Two of these lugs hold the foot of the cylinder that raises the middle section of a demolition arm; twenty are needed a year. From the centre of the 50 mm pin, with x towards the boom's head, the boom's 12 mm front plate passes 115 mm away at x = 0 and recedes by 84 mm per metre of x, with bulkheads behind it at x = -260 and x = +45; the cylinder's eye is 70 wide, and its barrel, 75 in radius, begins at x = 55 and is wider than the gap between the lugs. The blocked cylinder pushes with 260 kN on the pair, towards the boom's foot and within about 8 degrees of x, thousands of times a year, outdoors.

Each lug takes 130 kN. In 20 mm S355 the pin's seat bears 130,000 / (50 × 20) = 130 MPa. The ear has a radius of 49, so 48 × 20 mm remain beside the bore: 135 MPa.

The push acts 115 mm above the boom's plate and tries to tip the lug. Its foot is therefore 430 mm long, from x = -280 to x = +150, and spans both bulkheads. Ahead of the ear the profile drops at once to a low toe, because the barrel is wider than the gap and would strike a higher plate. That inside corner is the most stressed place, so it has a radius of 40.

A flat profile like this is laser-cut, with two 6.5 mm holes for clamping. The bores of both lugs are finished in line after welding, since the heat moves them.

CAD program (FreeCAD, mm):

```python
"""Knee lug. The origin is the pivot at the boom's foot, so the pin's centre is at (750, -210); the boom's plate lies on its +y side."""

import math
import FreeCAD as App
import Part
from FreeCAD import Vector


def polar(length, angle, start=(0, 0)):
    return (start[0] + length * math.cos(math.radians(angle)), start[1] + length * math.sin(math.radians(angle)))


def heading(a, b):
    return math.degrees(math.atan2(b[1] - a[1], b[0] - a[0]))


def tangent_point(start, centre, r, hand):
    """Where a line from start touches a circle, to go round it anticlockwise (hand 1) or clockwise (-1)."""
    return polar(r, heading(centre, start) + hand * math.degrees(math.acos(r / math.dist(centre, start))), centre)


TOOLING_HOLE = 6.5  # wide plates are screwed down through these to be bored
LUG_T = 20
KNEE_FOOT = (750, -210)
KNEE_LUG_ROOT = 40
BOOM_FRONT = [(20, -85), (450, -120), (1380, -42)]


def on_edge(edge, x):
    a, b = next((a, b) for a, b in zip(edge, edge[1:]) if min(a[0], b[0]) <= x <= max(a[0], b[0]))
    return (x, a[1] + (b[1] - a[1]) * (x - a[0]) / (b[0] - a[0]))


def make_knee_lug():
    pin, r = KNEE_FOOT, 49
    first, toe = on_edge(BOOM_FRONT, 470), on_edge(BOOM_FRONT, 900)
    root = (pin[0] + 48, toe[1] - 26)

    # The outline wraps round the pin between two tangents
    arrive = tangent_point(first, pin, r, 1)
    leave = tangent_point(root, pin, r, -1)
    middle = polar(r, (heading(pin, arrive) + heading(pin, leave)) / 2, pin)
    arc = Part.Arc(Vector(*arrive, 0), Vector(*middle, 0), Vector(*leave, 0)).toShape()
    sides = Part.makePolygon([Vector(x, y, 0) for x, y in (leave, root, (toe[0], toe[1] - 10), toe, first, arrive)])
    lug = Part.Face(Part.Wire([arc] + sides.Edges)).extrude(Vector(0, 0, LUG_T))

    corner = Vector(*root, LUG_T / 2)
    lug = lug.makeFillet(KNEE_LUG_ROOT, [e for e in lug.Edges if e.CenterOfMass.distanceToPoint(corner) < 0.01])

    for (x, y), d in (
        (pin, 50),
        ((pin[0] - 90, pin[1] + 45), TOOLING_HOLE),
        ((pin[0], pin[1] + 75), TOOLING_HOLE),
    ):
        lug = lug.cut(Part.makeCylinder(d / 2, LUG_T + 2, Vector(x, y, -1)))
    return lug


result = make_knee_lug()
Part.show(result)
```
